For the encoder connector we need a contact pin: 540,000 a year.

It is moulded into a plastic floor 2.7 mm thick. Measured from the floor's underside, the tip must stand at 6.8 mm, where the plug's spring contact takes a round pin of 0.8 mm. On the other side a thin lead is soldered on, with about 8 mm of free depth.

The nearest pins are 2.0 mm away. Plugging and unplugging drag the pin both ways, and it must not work loose in the plastic. It carries 5 V supply or data, well under 1 A, so a clean contact surface matters more than its section.

The volume and the plain round shape suit cold heading: C260 brass wire of the contact's own 0.8 mm, with no metal cut away.

A smooth pin would creep in the plastic, so a collar 1.2 mm across and 0.4 mm thick anchors it. It lies 1.0 to 1.4 mm above the underside, well inside the 2.7 mm floor, and resists push and pull alike. Forming it takes about 0.9 mm of wire, little more than one diameter, so a single blow upsets it. The same blow points the tip, which guides it into the plug's spring. Collars of neighbouring pins stay 0.8 mm apart.

The tail is 2 mm long, enough to lay a lead against and solder. Total length is 8.8 mm. The pin is tumbled, then gilded, because small signals need a surface that doesn't tarnish.

CAD program (FreeCAD, mm):

```python
"""Signal pin."""

import FreeCAD as App
import Part
from FreeCAD import Vector

SIGNAL_PIN = (0.8, 6.8, 1.2, 0.4, 2)  # across, long, collar across, collar thick, tail
PIN_COLLAR_H = 1


def half_section(points):
    """Corners (r, z) of a shape that is revolved about Z."""
    corners = [Vector(r, 0, z) for r, z in points]
    return Part.Face(Part.makePolygon(corners + corners[:1]))


def pin_profile():
    """A contact with a pointed tip, a collar that anchors it in the moulding, and a solder tail under z = 0."""
    d, long, collar, thick, tail = SIGNAL_PIN
    low, high = PIN_COLLAR_H, PIN_COLLAR_H + thick
    return [(0, long), (d / 4, long), (d / 2, long - d / 2), (d / 2, high), (collar / 2, high), (collar / 2, low), (d / 2, low), (d / 2, -tail), (0, -tail)]


pin = half_section(pin_profile()).revolve(Vector(0, 0, 0), Vector(0, 0, 1), 360)

result = pin
Part.show(result)
```
